Above the windows of a wet-process cabinet, a panel has to close the front and carry three control stations. Measured in mm along the front from the cabinet's end, up from the floor and back from the front plane, it fills 110 to 2355 between a window track that ends at 1690 and a fascia that begins at 1845; steel posts 40 wide stand behind it at 735 and 2355, with their faces 20 back. Station middles are at 1100, 1760 and 2160, all 1767 up. Each has a keypad whose face, 139 x 79, comes through from behind, and two snap-in buttons for 18 holes, 112 along from its middle and 14 above and below, which grip 13 mm including a 3 mm trim plate. Nothing may pass the front plane; the router takes 2.5 m, and 12 are needed a year.

The buttons settle the thickness: a grip of 13 less 3 of trim leaves 10 mm. With its back on the posts at 20, the panel's face then lies 10 behind the front plane, which gives trim and buttons a recess to sit in.

It is one PVC strip, 2,245 x 155, within the router's length. One piece avoids a joint at the first post, and all three stations come out on one line. It is bonded to the posts and the track, so it needs no screw holes.

Each station gets a window of 140 x 80, half a millimetre round the keypad's face, with 3 mm corners from the cutter. Beside it are two 18 holes, 28 apart. Windows and holes all lie clear of the posts, so keypads and button bodies have free space behind.

The part in build123d (millimetres):

```python
"""Bath header."""

from build123d import *

PX = (1, 0, 0)
PY = (0, 1, 0)
UP = (0, 0, 1)
CUT = Mode.SUBTRACT
STANDING = (Align.CENTER, Align.CENTER, Align.MIN)


def span(middle, size):
    return middle - size / 2, middle + size / 2


def mid(ends):
    return (ends[0] + ends[1]) / 2


LENGTH = 5000
SHEET = 10
ROUTER_R = 3  # inside corners of routed openings
JOINTS = (735, 1545, 2355, 3530, 4265)  # where the six modules meet
BEAM = 100
CORNER_Y = (SHEET, SHEET + BEAM)
FRONT_Y = (CORNER_Y[1], LENGTH - CORNER_Y[1])
BUTTON_CUT = 18
FACE = 20
HEADER_Z = (1690, 1845)
HEADER_JOINTS = (FRONT_Y[0], JOINTS[2], JOINTS[3], FRONT_Y[1])
DISPLAYS_Y = (1100, 1760, 2160, 2800, 3890)
DISPLAY_Z = 1767
DISPLAY_WINDOW = (140, 80)
DISPLAY_BUTTONS = [(112, z) for z in (-14, 14)]


def facing(origin, way, across=None):
    """A place whose z points along way, and whose x points along across."""
    return Location(Plane(origin=origin, x_dir=across, z_dir=way))


def block(x, y, z, mode=Mode.ADD):
    with Locations((min(x), min(y), min(z))):
        Box(abs(x[1] - x[0]), abs(y[1] - y[0]), abs(z[1] - z[0]), align=Align.MIN, mode=mode)


def section_plane(x, y, z, axis):
    """The plane across a box's axis at its low end, with the box's sizes in that plane and along the axis."""
    along, u, v = {"X": (x, y, z), "Y": (y, z, x), "Z": (z, x, y)}[axis]
    origin = [min(ends) if name == axis else mid(ends) for name, ends in zip("XYZ", (x, y, z))]
    way, across = {"X": (PX, PY), "Y": (PY, UP), "Z": (UP, PX)}[axis]
    return Plane(origin, across, way), abs(u[1] - u[0]), abs(v[1] - v[0]), abs(along[1] - along[0])


def rounded(x, y, z, axis, radius, mode=Mode.ADD):
    plane, u, v, length = section_plane(x, y, z, axis)
    with BuildSketch(plane) as outline:
        RectangleRounded(u, v, radius)
    extrude(outline.sketch, amount=length, mode=mode)


def pocket(x, y, z, axis, radius=ROUTER_R):
    rounded(x, y, z, axis, radius, CUT)


def rod(d, length, way=UP, *starts, mode=Mode.ADD):
    with Locations(*[facing(start, way) for start in starts or [(0, 0, 0)]]):
        Cylinder(d / 2, length, align=STANDING, mode=mode)


def bore(d, length, way=UP, *starts):
    rod(d, length, way, *starts, mode=CUT)


def display_openings(x, y, z, button=BUTTON_CUT):
    pocket(x, span(y, DISPLAY_WINDOW[0]), span(z, DISPLAY_WINDOW[1]), "X")
    bore(button, x[1] - x[0], PX, *[(x[0], y + a, z + b) for a, b in DISPLAY_BUTTONS])


number = 0

with BuildPart() as panel:
    y = HEADER_JOINTS[number:number + 2]
    block((-FACE, SHEET - FACE), y, HEADER_Z)
    for at in DISPLAYS_Y:
        if y[0] < at < y[1]:
            display_openings((-FACE, SHEET - FACE), at, DISPLAY_Z)

result = panel.part
```
